- The common pivot of four finger arches in a hand exoskeleton, and their emergency release: pulled out endwise, it must free all four at once.
- Datum: middle of the row, positions along the shaft in mm.
- Four fixed lugs at ±9.5 and ±28.5, each with a plain polymer bush of 3.04 bore, 5 long.
- Each arch straddles its lug on two bushes of the same bore, centred 4.25 either side of the lug's middle. The outermost arch faces are at ±35.
- A knob at the positive end starts at 35.6 and is tapped M3, 7.3 deep. It screws M6 into the fixed hand plate, which alone holds the shaft endwise, and comes free after five turns; then the shaft is pulled.
- Each arch presses with about 70 N at most and swings 80°.
- It is drawn out by hand under load and pushed back many times. Indoors, near skin. 50 a year.

Anything that stands proud of the diameter would catch in twelve bushes on the way out, so this is a plain rod: 3 mm throughout, 0.04 under the bores, with a 0.3 chamfer at each end to find the next bush.

It is 79.1 mm long. The free end stands 2 mm past the last arch, so that arch's outer bush is always fully carried, and the other end goes 6.5 into the knob, where it is threaded M3.

I fix that thread with permanent threadlocker, and let it cure before the shaft is used, for the rod ends 0.8 short of the tap's end and has no shoulder to tighten against. With all four arches pressing, each loads its own bushes and its lug's with 70 N, and at a friction of 0.12 they hold the rod against turning with 8 × 70 × 0.12 × 1.5 = 101 N·mm. Without the threadlocker the knob could unscrew from the rod and leave it in the arches, and the release would fail. Over the thread's π × 3 × 6.5 = 61 mm², 101 N·mm asks 67 N, or 1.1 MPa, and a permanent grade holds 5 or more. It cures slowly on stainless steel, so the thread gets its activator first.

Half of 70 N acts on each side of a lug, about 3 mm from where the lug's bush takes it: 35 × 3 = 105 N·mm, or 40 MPa in a 3 mm rod. That is light for steel. I take 303 stainless because it turns and threads cleanly. The sulphur that helps it do so also makes it the least corrosion-resistant of the common 18/8 steels, and sweat can pit it in time: wipe it dry before it is pushed back, and replace it if it is pitted, since pits would wear the bushes. The model's note calls for the threadlocker, the steel and this care.

The model, in CadQuery:

```python
"""Knuckle shaft, in stainless steel 303. It leads with z = 0, which lies at -37 from the middle of the row; its other end is threaded M3 for its knob.

Fix that thread in the knob with activator and permanent threadlocker, and let it cure before use.
Wipe the shaft dry before it is pushed back, and replace it if it is pitted.
"""

import cadquery as cq

pin_d = 3
play = 0.3  # between printed faces that move
link_width = 13
lead_chamfer = 0.3
shaft_thread = 6.5
finger_pitch = 19
finger_y = [(k - 1.5) * finger_pitch for k in range(4)]
knuckle_knob_y = finger_y[-1] + link_width / 2 + 2 * play
knuckle_shaft_span = (finger_y[0] - link_width / 2 - 2, knuckle_knob_y + shaft_thread)

span = knuckle_shaft_span

length = span[1] - span[0]

result = (
    cq.Workplane("XY")
    .circle(pin_d / 2)
    .extrude(length)
    .edges("%CIRCLE")
    .chamfer(lead_chamfer)
)
```
